Needed 300 times a year, three per craft: a closure that clamps a small gimbal motor to its link and covers the sensor board behind it. The motor's spigot has an M15 × 1 outside thread and stands 4.3 mm out of the link's face. Behind it, plugs and a loop of thin cables reach about 10 mm from that face. The cables leave through a groove in the link and bend over the closure's rim. One of the three moves by 3 mm in every direction inside a hole 23.5 mm across, under a roof 15.5 mm from the link's face; the last 3 mm of the hole taper to 17.5 mm at the roof. Tools can reach it only from the closed end.

One turned piece of 6061-T6 does both jobs as a blind nut; a separate nut and cover would take more length and another thread.

The moving motor leaves room for 17.5 mm across and 12.5 mm of length. The cap is 17.5 mm across, with nothing to spare at full travel, and 12 mm long. When it moves up and sideways at once, a 0.6 mm chamfer round its closed end would meet the hole's taper after 2.9 mm, 0.1 mm too soon. That chamfer is therefore 0.8 mm, which allows 3.0 mm. It is tapped M15 × 1 for 6.3 mm, so the spigot's 4.3 mm goes in fully, with three to four turns of thread. Beyond the thread a 14 mm bore runs to a depth of 10.5 mm, clear of the cable loop, and leaves an end wall of 1.5 mm.

Flats for a spanner would need access from the side. Two 2 mm holes through the end, 11 mm apart, take a pin spanner instead. Its pins must be no longer than the end wall's 1.5 mm, because the cables lie only about 0.5 mm behind it. The mouth is chamfered to 15.4 mm, past the thread's root, and tumbled, because a sharp thread start would cut the cables that bend over it.

The part in CadQuery (millimetres):

```python
"""Drive cap."""

import cadquery as cq

SPIGOT_D = 15
CAP_D, CAP_L, CAP_DEPTH, CAP_TAP = 17.5, 12, 10.5, 6.3
CAP_LEAD = 0.2  # the mouth's chamfer takes the thread's sharp start away from the cables
CAP_HOLE_D, CAP_HOLES = 2, [(0, 5.5), (0, -5.5)]  # for a pin spanner
CAP_PROFILE = [(CAP_D / 2 - 0.8, -CAP_L), (CAP_D / 2, 0.8 - CAP_L), (CAP_D / 2, -0.3), (CAP_D / 2 - 0.3, 0)]  # the closed end's chamfer clears the hole's taper


def make_drive_cap():
    return (  # the nut that clamps the base to its arm, and the encoder's cover
        cq.Workplane("XZ")
        .polyline([(0, -CAP_L), *CAP_PROFILE, (0, 0)])
        .close()
        .revolve(360, (0, 0, 0), (0, 1, 0))
        .faces(">Z")
        .workplane(origin=(0, 0, 0))
        .hole(SPIGOT_D, CAP_TAP)
        .faces(">Z")
        .edges(cq.selectors.RadiusNthSelector(0))
        .chamfer(CAP_LEAD)
        .faces(">Z")
        .workplane(origin=(0, 0, 0))
        .hole(SPIGOT_D - 1, CAP_DEPTH)
        .faces("<Z")
        .workplane(origin=(0, 0, -CAP_L))
        .pushPoints(CAP_HOLES)
        .hole(CAP_HOLE_D, CAP_L - CAP_DEPTH)
    )


result = make_drive_cap()
```
